- A round lid on the shoulder of a painting robot's upper arm. It hides the reducer's bolts and keeps paint dust off them.
- Datum: the shoulder axis and the cap's seat, a flat ring in the arm.
- The opening to close is 144 mm across. The seat lies in a recess 171 mm across.
- Threads in the seat: three M4, equally spaced on a 156 mm circle.
- The bolt heads end 16 mm below the seat.
- A flexing cable conduit passes in front; stay within 40 mm of the seat.
- No load but knocks and hand pressure.
- It comes off for greasing and retightening.
- Indoors, beneath a fabric sleeve; 200 a year.

With no working load, the lid only has to stay flat on its seat and resist a dent. I spin it from 2 mm 5052 sheet. At 200 a year a turned former is cheap, while a press tool would not pay.

The brim is 168 mm across. It covers the 144 mm opening, leaves 6 mm of metal outside the screw circle and has 1.5 mm of play in the recess.

The middle is raised into a shallow cup, 128 mm across inside and 24 mm high overall. The bolts do not need that room; the cup stiffens the thin sheet, and it stays inside the 40 mm allowed. Its crown is rounded by 6 mm inside, so the metal flows over the former and the sleeve finds no edge. The brim stays flat under the three screw heads. The holes are 4.5 mm, drilled in a jig after spinning.

The part in build123d (millimetres):

```python
"""Shoulder cap."""

import math
from build123d import *

CLEAR = {3: 3.4, 4: 4.5, 5: 5.5, 6: 6.6, 8: 9, 10: 11, 12: 13.5, 16: 18}
DRILL_POINT = math.tan(math.radians(20))


def polar(r, angle, at=(0, 0)):
    return at[0] + r * math.cos(math.radians(angle)), at[1] + r * math.sin(math.radians(angle))


def circle_of(count, d, start=0, at=(0, 0)):
    return [polar(d / 2, start + 360 * k / count, at) for k in range(count)]


SHOULDER_CAP_D = 168
CROWN_D = 128
CROWN_H = 22
CROWN_R = 6
CROWN_T = 2
SHOULDER_CAP_SCREWS = circle_of(3, 156, -12)


def top(z):
    return Plane((0, 0, z), (1, 0, 0), (0, 0, 1))


def far(y):
    return Plane((0, y, 0), (1, 0, 0), (0, 1, 0))


def near(y):
    return Plane((0, y, 0), (1, 0, 0), (0, -1, 0))


def front(x):
    return Plane((x, 0, 0), (0, 1, 0), (1, 0, 0))


ACROSS = {"x": front, "y": far, "z": top}
CUT = Mode.SUBTRACT


def point_on(plane, u, v):
    flip = -1 if plane.y_dir.Y + plane.y_dir.Z < 0 else 1
    return plane.origin + plane.x_dir * u + plane.y_dir * (v * flip)


def places(plane, points=((0, 0),)):
    return [Plane(point_on(plane, *p), plane.x_dir, plane.z_dir).location for p in points]


def outline(plane, corners, inset=0.0):
    """A polygon of (u, v, radius) corners with its corners rounded, drawn in by inset."""
    points = [Vector(c[0], c[1]) for c in corners]
    turn = math.copysign(1, sum(a.cross(b).Z for a, b in zip(points, points[1:] + points[:1])))
    bends = []
    for k, p in enumerate(points):
        a, b = (p - points[k - 1]).normalized(), (points[(k + 1) % len(points)] - p).normalized()
        angle = math.atan2(a.cross(b).Z, a.dot(b))
        inward = Vector(-a.Y - b.Y, a.X + b.X).normalized() * turn
        side = math.copysign(1, angle) * turn
        p = p + inward * (inset / math.cos(angle / 2))
        r = max(corners[k][2] - inset * side, 1) if corners[k][2] else 0
        reach = r * abs(math.tan(angle / 2))
        bends.append([point_on(plane, q.X, q.Y) for q in (p - a * reach, p + inward * (side * r * (1 / math.cos(angle / 2) - 1)), p + b * reach)])
    edges = []
    for bend, following in zip(bends, bends[1:] + bends[:1]):
        if (bend[0] - bend[2]).length > 1e-6:
            edges.append(Edge.make_three_point_arc(*bend))
        if (bend[2] - following[0]).length > 1e-6:
            edges.append(Edge.make_line(bend[2], following[0]))
    return Face(Wire(edges))


def round_solid(place, profile):
    """A profile of (r, h) or (r, h, radius) corners, revolved about the z of a place."""
    section = outline(near(0), [(*p, 0)[:3] for p in profile])
    return Solid.revolve(section, 360, Axis.Z).moved(place)


def revolved(axis, profile, at=((0, 0),), mode=Mode.ADD):
    add([round_solid(p, profile) for p in places(ACROSS[axis](0), at)], mode=mode)


FEATURES = []


def note(kind, name, plane, **sizes):
    FEATURES.append(dict(kind=kind, name=name, plane=plane, **sizes))


def hole_profile(d, depth, above, sunk=None):
    mouth = [(sunk[0] / 2, above), (sunk[0] / 2, -sunk[1]), (d / 2, -sunk[1])] if sunk else [(d / 2, above)]
    return [(0, above), *mouth, (d / 2, -depth)]


def drilled(name, plane, at, d, depth, sunk=None, above=0, reamed=False, blind=False):
    """Holes; sunk is a counterbore's (diameter, depth); above: how far rough metal may stand over the plane."""
    note("drill", name, plane, at=[point_on(plane, *p) for p in at], d=d, depth=depth, sunk=sunk, above=above, reamed=reamed, blind=blind)
    end = [(d / 2 - 0.1, -depth), (d / 2 - 0.1, -depth - 1), (0, -depth - 1 - (d / 2 - 0.1) * DRILL_POINT)] if reamed and blind else [(0, -depth - d / 2 * DRILL_POINT * blind)]
    add([round_solid(p, hole_profile(d, depth, above, sunk) + end) for p in places(plane, at)], mode=CUT)


BRIM_R = 2
d = CROWN_D
height = CROWN_H
crown = CROWN_R
t = CROWN_T
brim = SHOULDER_CAP_D
screws = SHOULDER_CAP_SCREWS
m = 4

r = d / 2
with BuildPart() as cup:
    revolved("z", [(0, height), (r, height, crown), (r, 0, BRIM_R + t), (brim / 2, 0), (brim / 2, t), (r + t, t, BRIM_R), (r + t, height + t, crown + t), (0, height + t)])
    drilled("screw holes", top(t), screws, CLEAR[m], t)

result = cup.part
```
